Please design the fixed seat of a pressure-regulating air valve. It goes up into a Ø22.5 bore, against a flat deck with a Ø14 hole. Heights are measured down from that deck.

A screwed-in guide clamps the seat from below with a ring Ø20 to Ø22.1, at 3.5 mm. The poppet carries a flat rubber face, Ø9.4 to Ø15, which rests at 4.8 mm when shut and drops 2 mm to open. A 24 N spring closes it. The poppet's tail runs in a Ø12 sealed cup, and the seat should match that diameter so that supply pressure balances out.

Supply air, up to 1.0 MPa, surrounds the seat below the deck; outlet air is inside. It must not leak past the deck joint, where a 16 × 1.5 mm O-ring is available. Temperature is −5 to 60 °C, volume 60,000 a year.

The seat needs a smooth lip at a fixed height and a tight joint to the deck. Moulded acetal gives both without machining, and it does not corrode in wet air.

The bore is Ø12 to match the poppet's tail. The lip seals just outside it, between Ø12.1 and Ø13, so the balance is not complete: with 1.0 MPa supply and no outlet pressure, up to 20 N still pushes the poppet shut, against 133 N without the sealed tail. The lip ends 5.0 mm below the deck, so it sinks 0.2 mm into the rubber when shut. Its land is only 0.45 mm wide: 24 N over about 18 mm² gives 1.4 MPa of sealing pressure. Outside, the lip slopes back from Ø13 to Ø15.2, which gives the air a clear way in.

The rim is Ø22.2 and 3.5 mm thick, so the guide clamps it directly against the deck. A groove 1.2 mm deep in the top face squeezes the O-ring by 20%. The mould parts on the outside of the rim, away from both sealing places.

The part in FreeCAD (millimetres):

```python
"""Valve seat. Z points up, and the deck lies at Z = -6."""

import FreeCAD as App
import Part
from FreeCAD import Vector

DECK_Z = -6
SEAT_R, SEAT_STEP, SEAT_BOTTOM, LIP_Z, SEAT_GROOVE = 11.1, -8, -9.5, -11, 1.2
TAIL_R = 6


def turned(points):
    """Revolves (radius, height) points about the Z axis."""
    corners = [Vector(r, 0, z) for r, z in points]
    face = Part.Face(Part.makePolygon(corners + corners[:1]))
    return face.revolve(Vector(0, 0, 0), Vector(0, 0, 1), 360)


def ring(inner, outer, z0, z1):
    return turned([(inner, z0), (outer, z0), (outer, z1), (inner, z1)])


seat = turned([(TAIL_R + 0.1, DECK_Z), (SEAT_R - 0.1, DECK_Z), (SEAT_R, SEAT_STEP), (SEAT_R, SEAT_BOTTOM), (7.6, SEAT_BOTTOM),
               (TAIL_R + 0.5, LIP_Z), (TAIL_R + 0.05, LIP_Z), (TAIL_R, SEAT_STEP)])
seat = seat.cut(ring(8, 10, DECK_Z, DECK_Z - SEAT_GROOVE))

result = seat
Part.show(result)
```
